- Job: the sliding arm of a robot wrist. It hangs from two guide carriages, 162.5 apart, and carries a tilting torch head; 20 a year.
- Datum: slew axis at zero reach; minus is toward the torch. Travel: 190 outward, 70 inward.
- On top: 500 mm guide rail, middle at +60, nine M5 at 60 pitch; buffer stops at −215 and +335, M6 ±10 across; cable chain foot, M6 at +365 and +405.
- On one side: rack, four M5 at 100 pitch from −60.5; torch post at −245, four M8 on 30 × 28 and two 10 mm dowels 30 apart.
- In the torch end: a cap with a 33.7 mm round spigot, M8 cross bolt at −350.
- Below: gas valve, M4 at −305 ± 22; earth screw, M6 at −120, on bare metal.
- Six cables up to 7 mm run from the chain toward the torch head.
- Load: 37 kg at −290.

The cables need a way through and the load hangs far out, so a closed tube suits both. I saw it from extruded 6061 tube, 50 wide, 60 high, 8 wall, 790 long, then drill, ream and tap it in a jig and paint it, with the earth screw's seat masked. The 34 mm inside width takes the cap's spigot.

At full reach the load is 480 from the slew axis, 399 beyond the outer carriage. With I = 659,000 mm⁴ the stress there is 363 × 399 × 30 / 659,000 = 7 MPa. The boom itself, bending between the carriages too, sags 363 × 399² × (399 + 162.5) / (3 × 69,000 × 659,000) = 0.24 mm. Stiffness sets the section, and 8 mm of wall also gives the M5 and M6 screws their threads.

The post's screws go in from inside: 14 mm holes in the far wall pass their heads and the key. Cables enter by a 28 mm port in the side at +340 and leave below at −180, close to the post.

CAD program (CadQuery, mm):

```python
"""Boom."""

import math
import cadquery as cq

CLEAR = {3: 3.4, 4: 4.5, 5: 5.5, 6: 6.6, 8: 9, 10: 11, 12: 13.5, 16: 17.5, 20: 22}  # ISO 273 clearance holes
COUNTERBORE = {4: 8, 5: 9.5, 6: 11, 8: 14, 10: 18}


def row(count, pitch, middle=0):
    return [middle + (k - (count - 1) / 2) * pitch for k in range(count)]


def grid(xs, ys):
    return [(x, y) for x in xs for y in ys]


def pair(distance, middle=0):
    return row(2, distance, middle)


GUIDE_20_PITCH, GUIDE_20_SCREW, GUIDE_20_TOP = 60, 5, 30
WAVE_32_FACE = 25
R_PINION_MODULE = 1.5
R_CHAIN_HEIGHT, R_CHAIN_RADIUS, R_CHAIN_LOWER = 30, 85, 85  # lower: the straight run
CHAIN_END = 30  # length of a chain's end plates
SLEW_Z = 1640
HUB, HUB_TOP = (244, 110, 25), SLEW_Z - WAVE_32_FACE
HUB_Z = HUB_TOP - HUB[2]
BOOM_W, BOOM_H, BOOM_WALL, BOOM_CORNER, BOOM_XS = 50, 60, 8, 2, (-370, 420)
BOOM_TOP = HUB_Z - GUIDE_20_TOP
BOOM_Z = BOOM_TOP - BOOM_H / 2
R_RAIL_L = 500
R_RAIL_X = 60
BOOM_STOP = (30, 40, 23)
R_BUFFER = 10
BOOM_STOP_XS, BOOM_STOP_SCREWS = pair(R_RAIL_L + 2 * R_BUFFER + BOOM_STOP[0], R_RAIL_X), pair(20)
R_RACK_Z = 1515
R_RACK_HOLES = row(4, 100)
R_HOLE_UP = 6.5
R_RACK_X = 19 * math.pi * R_PINION_MODULE
R_RACK_SCREWS = [(R_RACK_X + x, R_RACK_Z + R_HOLE_UP) for x in R_RACK_HOLES]
R_LOOP = (455, BOOM_TOP + BOOM_STOP[2] + R_CHAIN_HEIGHT / 2 + R_CHAIN_RADIUS)
CHAIN_SEAT_X = R_LOOP[0] - R_CHAIN_LOWER + CHAIN_END / 2
CHAIN_SEAT_SCREWS = pair(40)
BOOM_PORTS, BOOM_PORT_D, BOOM_EARTH_X = (340, -180), 28, -120  # the wrist's cables enter at the side and leave below
DROP_X = -245
DROP_SCREWS = grid(pair(30, -245), pair(28, BOOM_Z))
DROP_DOWELS = grid(pair(30, DROP_X), [BOOM_Z])
END_CAP_PIN = 20
VALVE_X, VALVE_SCREWS = -305, pair(44)


def drill(face, points, diameter, depth):
    """Holes' volumes at places on a face, with z out of the material."""
    return face.pushPoints(points).circle(diameter / 2).extrude(-depth)


def hollow_section(width, height, wall, corner, start, length):
    bore = cq.Workplane("YZ", origin=(start, 0, 0)).rect(width - 2 * wall, height - 2 * wall).extrude(length)
    return (
        cq.Workplane("YZ", origin=(start, 0, 0))
        .rect(width, height)
        .extrude(length)
        .edges("|X")
        .fillet(corner)
        .cut(bore)
    )


def rail_holes(pitch, length, middle=0):
    return row(int((length - 18) // pitch) + 1, pitch, middle)


top = cq.Workplane("XY", origin=(0, 0, BOOM_H / 2))
front = cq.Workplane("XZ", origin=(0, -BOOM_W / 2, -BOOM_Z))
bottom = cq.Workplane(cq.Plane(origin=(0, 0, -BOOM_H / 2), xDir=(1, 0, 0), normal=(0, 0, -1)))

boom = (
    hollow_section(BOOM_W, BOOM_H, BOOM_WALL, BOOM_CORNER, BOOM_XS[0], BOOM_XS[1] - BOOM_XS[0])
    .cut(drill(top, grid(rail_holes(GUIDE_20_PITCH, R_RAIL_L, R_RAIL_X), [0]), GUIDE_20_SCREW, BOOM_WALL))
    .cut(drill(top, grid(BOOM_STOP_XS, BOOM_STOP_SCREWS) + [(CHAIN_SEAT_X + x, 0) for x in CHAIN_SEAT_SCREWS], 6, BOOM_WALL))
    .cut(drill(bottom, [(BOOM_EARTH_X, 0)], 6, BOOM_WALL))
    .cut(drill(front, R_RACK_SCREWS, 5, BOOM_WALL))
    .cut(drill(front, [(BOOM_XS[0] + END_CAP_PIN, BOOM_Z)], CLEAR[8], BOOM_W))
    .cut(drill(front, DROP_SCREWS, CLEAR[8], BOOM_WALL))
    .cut(drill(front, DROP_DOWELS, 10, BOOM_WALL))
    .cut(drill(front.workplane(offset=BOOM_WALL - BOOM_W), DROP_SCREWS, COUNTERBORE[8], BOOM_WALL))  # the post's screws go in here
    .cut(drill(front, [(BOOM_PORTS[0], BOOM_Z)], BOOM_PORT_D, BOOM_WALL))
    .cut(drill(bottom, [(BOOM_PORTS[1], 0)], BOOM_PORT_D, BOOM_WALL))
    .cut(drill(bottom, [(VALVE_X + x, 0) for x in VALVE_SCREWS], 4, BOOM_WALL))
)

result = boom
```
